A latch for a sheet-steel cabinet door needs a body that fits a 28.83 x 79.25 mm cutout in 1.9 mm sheet from the front, without tools. From the cutout's centre and the door's face: the handle plate is 24.2 mm wide, from 15.5 mm above to 31 mm below, with its rear face 1 mm back, and tilts 26 degrees on a 3 mm pin 17 mm below and 2.8 mm back. The pin's right end, knurled to 3.45 mm over the crests, presses into the body. Fingers must get behind its top. A 5 mm prong on it, 3 mm left, reaches 28.8 mm back and rises from 22 to 11 mm below. It draws a 24 x 9 mm bolt, centred 16.6 mm below and 27.9 mm back, which slides out to the left and retreats 6.2 mm against a coil spring of 5.1 mm bore, 10.4 mm below centre. A locking cam, 7 mm wide and 16 to 19 mm back, swings out to 15 mm right, 1 mm below centre, and may push forward with 122 N. A rail stands 16.5 mm to the left. 20,000 a year, indoors.

So many guides and stops in one body call for a moulding. I choose PA6-GF30, with side slides for the bolt's tunnel, the cam's slot and the catches. The body is 28.3 x 78.6 mm, about half a millimetre under the cutout, and a 37 x 103 mm flange covers the edge.

A catch in each end wall snaps behind the sheet. Each arm is 15 mm long and 1.6 mm thick and bends 0.78 mm on entry: 1.5 x 1.6 x 0.78 / 15² = 0.8 % strain. Empty chambers behind them give room to bend.

The pocket is 65.2 mm tall, which leaves 17 mm above the handle for a finger. Two ribs hold the handle at rest and two under its heel stop it at 26 degrees. A low rib beside the pivot takes the spring's side thrust. The tunnel's end wall carries a peg for the spring. The cam's slot is 4 mm deep for a 3 mm cam and 14 mm tall, as the cam sweeps in from above.

The part in CadQuery (millimetres):

```python
"""Latch housing."""

from math import cos, radians, sin, tan
import cadquery as cq

SHEET = 1.9
FLANGE_W = 37
FLANGE_H = 103
FLANGE_T = 2.5
FLANGE_R = 2
POCKET_W = 24.8
POCKET_H = 65.2
CORNER_R = 0.8
FLOOR_Y, WALL, DRAFT = 21, 2, 0.5
BODY_W, BODY_H, BODY_Y = 28.3, 78.6, FLOOR_Y + WALL
CHAMBER_Z, CHAMBER_H = 35.9, 3.6  # room for the catches to bend
CATCH_W, CATCH_L, CATCH_SLIT, CATCH_Y, BARB, BARB_L = 12, 15, 1.5, SHEET + 0.35, 1.1, 4
STOP_W, STOP_L, REST_RIB_Z, HEEL_RIB_PITCH = 1.6, 2.6, 13, 14
THRUST_W, THRUST_GAP = 5, 0.1
HANDLE_W = 24.2
HANDLE_HEEL = -31
HANDLE_T = 3.5
HANDLE_Y = HANDLE_T - FLANGE_T
PIVOT_Y = 2.8
PIVOT_Z = -17
PIVOT_D = 3
SWING = 26
PIVOT_SEAT = 3.18
FINGER_X = -3
FINGER_Y = 26.3
FINGER_Z = -22
FINGER_D = 5
BOLT_W = 24
BOLT_T = 9
BOLT_PLAY = 0.35
BOLT_SPRING_Z = -10.4
PEG_D = 4.4
PEG_L = 5
TUNNEL_END = 12.2
LOCK_Z = -1
FACE_T = 2
FACE_Y = FACE_T - FLANGE_T
CAM_Y = 16
CAM_T = 3
CAM_W = 7
CAM_PLAY = 0.5


def swung(y, z):
    """Where a point (y, z) of the handle lies when the handle is pulled."""
    dy, dz, a = y - PIVOT_Y, z - PIVOT_Z, radians(SWING)
    return PIVOT_Y + dy * cos(a) - dz * sin(a), PIVOT_Z + dy * sin(a) + dz * cos(a)


FINGER_RISE = swung(FINGER_Y, FINGER_Z)[1] - FINGER_Z
BOLT_Y, BOLT_Z = BODY_Y + BOLT_PLAY + BOLT_T / 2, FINGER_Z + FINGER_RISE / 2


def front(y, x=0, z=0):
    """A workplane at depth y that faces the user; negative amounts extrude rearward."""
    return cq.Workplane("XZ", origin=(x, y, z))


def side(x, y=0, z=0):
    """A workplane that faces right; its x is the depth."""
    return cq.Workplane("YZ", origin=(x, y, z))


def rounded_rect(width, height, radius):
    return cq.Sketch().rect(width, height).vertices().fillet(radius)


def housing_pocket():
    """The handle's room, with the slot through which its finger reaches the bolt."""
    pocket = (
        front(-FLANGE_T)
        .placeSketch(rounded_rect(POCKET_W, POCKET_H, CORNER_R))
        .extrude(-FLANGE_T - FLOOR_Y, taper=DRAFT)
        .faces(">Y")
        .edges()
        .fillet(WALL / 4)
    )
    slot = (
        front(FLOOR_Y, FINGER_X, BOLT_Z)
        .slot2D(FINGER_RISE + FINGER_D + 1.5, FINGER_D + 1.5, 90)
        .extrude(FLOOR_Y - BOLT_Y, taper=DRAFT)
    )
    # A low rib takes the bolt spring's side thrust at the pivot, and keeps the handle's edge off the wall
    rib_h = FLOOR_Y - FACE_Y
    spread = 2 * rib_h * tan(radians(DRAFT))  # the rib is wider at the floor
    rib = (
        front(FLOOR_Y, -HANDLE_W / 2 - THRUST_GAP - WALL / 2, PIVOT_Z)
        .rect(WALL + spread, THRUST_W + spread)
        .extrude(rib_h, taper=DRAFT)
    )
    return pocket.union(slot).cut(rib)


def housing_chambers():
    return (
        front(BODY_Y, 0, CHAMBER_Z)
        .placeSketch(rounded_rect(POCKET_W, CHAMBER_H, CORNER_R))
        .extrude(BODY_Y, taper=DRAFT)
        .mirror("XY", union=True)
    )


def housing_tunnel():
    """The bolt's guide, with a peg for the spring on its end wall."""
    tunnel = (
        side(-BODY_W / 2, BOLT_Y, BOLT_Z)
        .rect(BOLT_T + 2 * BOLT_PLAY, BOLT_W + 2 * BOLT_PLAY)
        .extrude(BODY_W / 2 + TUNNEL_END, taper=DRAFT)
    )
    peg = side(TUNNEL_END, BOLT_Y, BOLT_SPRING_Z).circle(PEG_D / 2).extrude(-PEG_L, taper=5)
    return tunnel.cut(peg)


housing = (
    front(0)
    .slot2D(FLANGE_H, FLANGE_W, 90)
    .extrude(FLANGE_T, taper=3)
    .faces("<Y")
    .edges()
    .fillet(FLANGE_R)
)
housing = housing.union(
    front(0).placeSketch(rounded_rect(BODY_W, BODY_H, WALL)).extrude(-BODY_Y, taper=DRAFT)
)

# A catch in each end wall, rooted at the rear; its barb bears behind the door
for end in (1, -1):
    wall_z = end * (CHAMBER_Z + WALL)
    catch = cq.Workplane("XY", origin=(0, CATCH_Y, wall_z)).box(
        CATCH_W, CATCH_L, 2 * WALL, centered=(True, False, True)
    )
    slit = (
        cq.Workplane("XY", origin=(0, 0, wall_z))
        .box(CATCH_W + 2 * CATCH_SLIT, CATCH_Y + CATCH_L, 2 * WALL, centered=(True, False, True))
        .cut(catch)
    )
    barb = (
        side(-CATCH_W / 2, CATCH_Y, end * BODY_H / 2)
        .polyline([(0, -end * BARB), (2 * BARB_L, -end * BARB), (0, end * BARB)])
        .close()
        .extrude(CATCH_W)
    )
    housing = housing.cut(slit).union(barb)

housing = housing.union(
    front(BODY_Y, 0, BOLT_Z)
    .rect(BODY_W - 2 * BODY_Y * tan(radians(DRAFT)), BOLT_W + 2 * (BOLT_PLAY + WALL))
    .extrude(-(BOLT_T + 2 * BOLT_PLAY + WALL), taper=DRAFT)
)
for hollow in (housing_pocket(), housing_chambers(), housing_tunnel()):
    housing = housing.cut(hollow)

# Ribs stop the handle: at rest under its top, pulled under its heel
rest_ribs = (
    front(FLOOR_Y, 0, REST_RIB_Z)
    .rarray(POCKET_W - STOP_L + 0.5, 1, 2, 1)
    .rect(STOP_L, STOP_W)
    .extrude(FLOOR_Y - HANDLE_Y, taper=DRAFT)
)
heel_ribs = (
    front(FLOOR_Y, 0, HANDLE_HEEL)
    .rarray(HEEL_RIB_PITCH, 1, 2, 1)
    .rect(STOP_W, STOP_L + 1)
    .extrude(FLOOR_Y - swung(HANDLE_Y, HANDLE_HEEL)[0], taper=DRAFT)
)
housing = housing.union(rest_ribs).union(heel_ribs)

# the cam locks in here
housing = housing.cut(
    cq.Workplane("XY", origin=(0, CAM_Y + CAM_T / 2, LOCK_Z - CAM_W / 2 - 2 * CAM_PLAY)).box(
        BODY_W, CAM_T + 2 * CAM_PLAY, 2 * CAM_W, centered=(False, True, False)
    )
)
for d, way in ((PIVOT_SEAT, 1), (PIVOT_D, -1)):
    housing = housing.cut(side(0, PIVOT_Y, PIVOT_Z).circle(d / 2).extrude(way * BODY_W))

result = housing
```
